A toothed belt must not walk off the motor pulley of an actuator; one of these parts stands at each end of the pulley. Datum: the pulley's axis and end face.

- Pulley: 49.8 mm across the teeth, 27 mm wide, with a 31 mm hub standing out from each end. Three M3 threads, evenly spaced on a 38 mm circle, in each end face.
- Belt: 25 mm wide; its back runs at 53.3 mm diameter.
- A guard passes 30.2 mm from the axis.
- One of the two comes off to fit the belt.
- 1,500 rpm; only a light sideways rub from the belt.
- 600 a year.

The belt only brushes this part, so a flat ring of 1.5 mm 5052 is stiff enough, and a laser cuts it complete. A flange turned in one piece with the pulley wouldn't come off for the belt.

The outside is 56 mm. That stands 1.4 mm above the belt's back, so the belt can't climb over, and leaves 2.2 mm to the guard. The 31.2 mm bore centres the ring on the hub with 0.1 mm a side. Three 3.4 mm holes on the 38 mm circle take the M3 screws, and 1.7 mm of metal is left between hole and bore.

A fresh laser edge would cut into the belt's side, so the rings are tumbled until the rim is smooth. Both faces are alike, and one part serves both ends of the pulley.

CAD program (OpenSCAD, mm):

```openscad
// Pulley flange.

$fn = 192;

CLEAR_M3 = 3.4;
HUB_D = 31;
FLANGE_D = 56;
FLANGE_T = 1.5;
FLANGE_BORE = HUB_D + 0.2;
FLANGE_PCD = 38;
FLANGE_SCREWS = [60, 180, 300];

linear_extrude(FLANGE_T)
    difference() {
        circle(d = FLANGE_D);
        circle(d = FLANGE_BORE);
        for (a = FLANGE_SCREWS)
            rotate(a)
                translate([FLANGE_PCD / 2, 0])
                    circle(d = CLEAR_M3);
    }
```
